Six posts hold a drone's battery plate 28 mm above its deck, which makes 12,000 posts a year. Each takes an M3 screw on its axis at either end, reaching 5 mm in from the deck and 5.5 mm from the battery plate. In a 3 g manoeuvre the battery pushes with 55 N in any direction, and in the worst case two posts take all of it.

Length is the only size that the plates dictate: 28 mm, faced square at both ends. The rest follows from the thread and the side load.

I turn the post from 6 mm drawn 6061 bar, which leaves 1.5 mm of metal round an M3 thread and needs no cut along its outside. If two posts share 55 N sideways, each takes 27.5 N. Treated as a cantilever, that is 27.5 x 28 / 19.9 = 39 MPa in the threaded section, which 6061 carries easily.

Each end has 7 mm of full thread in a 9 mm hole, so neither screw can bottom before its plate is tight, and 10 mm stays solid in the middle. Small 0.3 mm chamfers remove the burrs that would tilt the post on its plate. It is anodised black.

CAD program (CadQuery, mm):

```python
"""Standoff."""

import cadquery as cq

STANDOFF_D, STANDOFF_H, STANDOFF_THREAD = 6, 28, 7
TAP_ROOM = 2
LEAD_IN = 0.3

post = (
    cq.Workplane("XY")
    .circle(STANDOFF_D / 2)
    .extrude(STANDOFF_H)
    .edges("%CIRCLE")
    .chamfer(LEAD_IN)
)
for end in (">Z", "<Z"):
    post = post.faces(end).workplane(origin=(0, 0, 0)).hole(3, STANDOFF_THREAD)  # M3
    post = post.faces(end).workplane(origin=(0, 0, 0)).hole(2.5, STANDOFF_THREAD + TAP_ROOM)

result = post
```
